On each driven slide of our robot, a lock nut clamps the inner rings of two ball bearings on the ball screw. The nut can't bear on them directly: its face is 13 mm across, and the outer ring, which stands still, begins at 13.0 mm. Design what goes between.

Measured from the bearing's outer face, the screw's 8 mm end, threaded M8 × 1, runs on for 14 mm. The nut is 9.2 mm high and must show at least one full thread beyond it. The inner ring's face reaches from 8 to 12.5 mm in diameter. Around all this is a fixed bore of 20 mm.

Thrust is 225 N at most, besides the nut's clamping. The screw turns at 2,400 rpm. Two per robot, 600 a year.

A plain ring does this. Its outside is 12 mm, within the inner ring's 12.5, so it can't rub on the outer ring. The bore is 8.1 mm, which slips over the thread and still keeps the ring nearly central at 2,400 rpm.

For the length, 14 mm of thread less 9.2 for the nut and 1 for the free thread leaves 3.8 mm. I take 3 mm, which holds the nut well clear of the outer ring.

The ring's face is π/4 × (12² − 8.1²) = 62 mm², so 225 N presses with under 4 MPa, and the material has ample reserve for the clamping. It is turned from 303 stainless bar, which cuts freely and needs no plating that would alter the length. Bore and outer face can be cut in one chucking, and the parting tool cuts the other face.

The part in build123d (millimetres):

```python
"""Screw collar."""

from functools import cache
from build123d import *

SCREW_COLLAR = (8.1, 12, 3)  # bore, outside, length


def outline(points):
    """A face through (a, b) corners; (a, b, r) rounds that corner."""
    with BuildSketch() as sketch:
        Polygon(*[p[:2] for p in points], align=None)
        for a, b, r in [p for p in points if len(p) == 3]:
            fillet(sketch.vertices().sort_by_distance((a, b, 0))[0], r)
    return sketch.sketch


def corners(a0, a1, b0, b1, *r):
    return [(a0, b0, *r), (a1, b0, *r), (a1, b1, *r), (a0, b1, *r)]


def turned(profile, mode=Mode.ADD):
    revolve(Plane.XZ * outline(profile), Axis.Z, mode=mode)


@cache
def ring(bore, d, length):
    with BuildPart() as part:
        turned(corners(bore / 2, d / 2, 0, length))
    return part.part


result = ring(*SCREW_COLLAR)
```
